Two neighbouring coils of a 200 V motor share each stator slot, and they belong to different phases. Between them a lane 3.4 mm wide is left by the winding needle; a part has to fill it afterwards and keep the coils apart. From the motor's axis the lane's free depth runs from radius 51.05, under a wedge, to 73.75, on the slot's liner. The iron is 80 mm long. The coils' sides run straight to 43 mm either side of its middle, then curve away from each other. The part slides in from one end, is varnished in place and must bear 141 °C; the yearly need is 24,000.

A solid strip 3.4 mm thick would fill the lane, but would jam wherever a coil bulges. Film folded to a U gives way, and its legs spring out against both coils. I use PPSU, 0.25 mm thick, which bears the heat; it is cut on a steel-rule die and folded hot over a form.

The U is 3.4 mm across its outside and 22.7 mm deep, the whole distance between liner and wedge. Its round fold lies at the slot's bottom and the open side faces the wedge, which shuts it in. Each coil then has its own layer of film, so there are two between the phases.

The length is 100 mm. That covers the coils' straight sides and runs 7 mm beyond at each end, to where they have begun to curve apart.

CAD program (FreeCAD, mm):

```python
"""Phase barrier. Folded to a U that fills the needle's lane; the fold lies on z = 0.

z = 0 is at radius 73.75 in the motor, and z runs inward to the motor's axis; x runs along the slot from the iron's middle.
"""

import FreeCAD as App
import Part
from FreeCAD import Vector

SLOT_TOP = 50
SLOT_BOTTOM = 74
LANE = 3.4  # for the winding needle, 2.5 thick: free between the finished coils
LINER_T = 0.25
WEDGE_T = 0.8
BARRIER_T, BARRIER_L = 0.25, 100
BARRIER_W = SLOT_BOTTOM - SLOT_TOP - 2 * LINER_T - WEDGE_T

x = -BARRIER_L / 2
r_out = LANE / 2
r_in = r_out - BARRIER_T

# both arcs of the fold are centred on z = r_out
outer_left = Vector(x, -r_out, r_out)
outer_right = Vector(x, r_out, r_out)
inner_left = Vector(x, -r_in, r_out)
inner_right = Vector(x, r_in, r_out)
top_outer_left = Vector(x, -r_out, BARRIER_W)
top_outer_right = Vector(x, r_out, BARRIER_W)
top_inner_left = Vector(x, -r_in, BARRIER_W)
top_inner_right = Vector(x, r_in, BARRIER_W)

profile = Part.Wire([
    Part.LineSegment(top_outer_left, outer_left).toShape(),
    Part.Arc(outer_left, Vector(x, 0, 0), outer_right).toShape(),
    Part.LineSegment(outer_right, top_outer_right).toShape(),
    Part.LineSegment(top_outer_right, top_inner_right).toShape(),
    Part.LineSegment(top_inner_right, inner_right).toShape(),
    Part.Arc(inner_right, Vector(x, 0, BARRIER_T), inner_left).toShape(),
    Part.LineSegment(inner_left, top_inner_left).toShape(),
    Part.LineSegment(top_inner_left, top_outer_left).toShape(),
])
barrier = Part.Face(profile).extrude(Vector(BARRIER_L, 0, 0))

result = barrier
Part.show(result)
```
